We need the front length of a small underwater vehicle's pressure hull, which covers the electronics and works at 100 m in fresh and salt water. At each end it slides over a spigot 111.9 mm in diameter and 13 mm long, and butts against a shoulder 116 mm in diameter; the shoulders stand 97.5 mm apart. Each spigot carries two O-rings of 2 mm cord in grooves 109 mm in diameter, centred 4.3 and 9 mm from its shoulder, which want a 112 mm bore. Tie rods inside press the joint shut with 3,000 N in all. The vehicle must float, so every gram counts. Yearly need: 2,000.

Outside pressure of 1 MPa and the end load ask for a stiff, round, light shell that resists salt water. I turn it from 6061-T6 and anodise it, 116 mm outside and 97.5 mm long.

The O-rings need the 112 mm bore only near the ends, so each seal land ends 14 mm in. A 2 mm ramp then opens the bore to 113.2 mm, leaving a 1.4 mm wall and saving about 39 g. Hoop stress there is 1·58/1.4 = 41 MPa. Buckling decides: 0.92·69,000·(1.4/57.3)^2.5·57.3/97.5 gives about 3.5 MPa, over three times the load.

A cone 2.5 mm long at 20° opens each mouth to 113.8 mm, so the rings are squeezed gradually and not cut. Both ends are alike, so the tube can't be fitted the wrong way round.

The model, in CadQuery:

```python
"""Front tube."""

import math
import cadquery as cq

HULL_D = 116
HULL_BORE = 112
SPIGOT_L = 13
THIN_BORE, SEAL_LAND, THIN_RAMP = 113.2, SPIGOT_L + 1, 2  # between its seals the tube is bored out to a wall of 1.4, which buckles at about 350 m
MOUTH_L = 2.5
MOUTH_ANGLE = 20
MOUTH_FLARE = 2 * MOUTH_L * math.tan(math.radians(MOUTH_ANGLE))
CAP_SEAM = 140
FRONT_SEAM = 42.5
FRONT_TUBE_L = CAP_SEAM - FRONT_SEAM


def section(outside, inside):
    """The half section of a turned piece, on the XZ plane."""
    rows = [*outside, *inside[::-1]]
    return cq.Workplane("XZ").polyline([(d / 2, z) for d, z in rows]).close()


def tube_rows(outside, length):
    mouth = [
        (HULL_BORE + MOUTH_FLARE, 0),
        (HULL_BORE, -MOUTH_L),
        (HULL_BORE, -SEAL_LAND),
        (THIN_BORE, -SEAL_LAND - THIN_RAMP),
    ]
    return [(outside, 0), (outside, -length)], mouth + [(d, -length - z) for d, z in mouth[::-1]]


tube = section(*tube_rows(HULL_D, FRONT_TUBE_L)).revolve(360, (0, 0, 0), (0, 1, 0))

result = tube
```
